One of the robot's arm shafts, Ø40, runs inside a larger hollow shaft, and magnetic fluid seals the space between them. I need the ring that carries flux from the seal's magnet to the fluid. One sits on each side of the magnet.

Measure from the magnet's face. The magnet is 42 bore, 47.8 outside, 5 thick. Since the hollow shaft is magnetic and would draw the flux away, each ring stands in a non-magnetic cup: bore Ø48, with a floor 8.5 mm from the magnet that is open inside Ø45. The seat in the cup must be gas-tight, and the magnet lies flat on the ring.

Together the two rings hold 1 bar against a vacuum of 1e-7 mbar, at up to 80 °C, while the Ø40 shaft turns. Yearly quantity: 600.

Flux has to cross from magnet to shaft with little loss, so I choose 17-4PH, a magnetic stainless steel. The ring is turned from bar. Rim and tips are ground, because the fluid's gap is only 0.05 mm: the tips' bore is 40.1 on a Ø40 shaft.

There are five tips of 0.5 at a pitch of 1.5, with grooves 1 deep between them. The last tip ends 7.75 from the magnet, so all five fit within the cup's 8.5. Ten tips in the pair share 1 bar, about 0.1 bar each. I estimate 1.6 bar for the whole seal, to be tested.

Behind the grooves, 2.9 mm of solid steel leads the flux along the ring.

The rim is Ø47.98, 0.02 under the cup's bore. Vacuum epoxy fills that play, and both holds the ring and seals its seat, so the ring needs no O-ring groove. A 0.5 chamfer leads it into the cup.

The model, in CadQuery:

```python
"""Middle pole ring."""

import cadquery as cq

CLOSE = 0.02
LEAD_IN, EDGE = 0.5, 0.3  # chamfers of seats and spigots; of short or thin ones, and of edges that a hand meets
BORE, OUTSIDE = 40, 52  # the shaft, and the bore of the hollow shaft that the cup sits in
POLE_H = 10
SEAL_GAP = 0.05
POLE_TIPS = 5
TIP_PITCH = 1.5
TIP_W = 0.5
TIP_DEPTH = 1
TIP_LEVELS = [TIP_PITCH * (n + 1) for n in range(POLE_TIPS)]
SLEEVE_WALL = 2
SLEEVE_LIP = 1.5


def pole_bore(bore, high):
    """From the top down: five tips that hold rings of magnetic fluid against the shaft. The face at z = 0 lies on the magnet."""
    tip, half = bore / 2 + SEAL_GAP, TIP_W / 2
    root = tip + TIP_DEPTH
    points = [(root, high)]
    for z in reversed(TIP_LEVELS):
        points += [(root, z + half), (tip, z + half), (tip, z - half), (root, z - half)]
    return points + [(root, 0)]


rim, top = (OUTSIDE - CLOSE) / 2 - SLEEVE_WALL, POLE_H - SLEEVE_LIP

result = (
    cq.Workplane("XZ")
    .polyline([
        (rim - EDGE, 0),
        (rim, EDGE),
        (rim, top - LEAD_IN),
        (rim - LEAD_IN, top),
        *pole_bore(BORE, top),
    ])
    .close()
    .revolve(360, (0, 0, 0), (0, 1, 0))
)
```
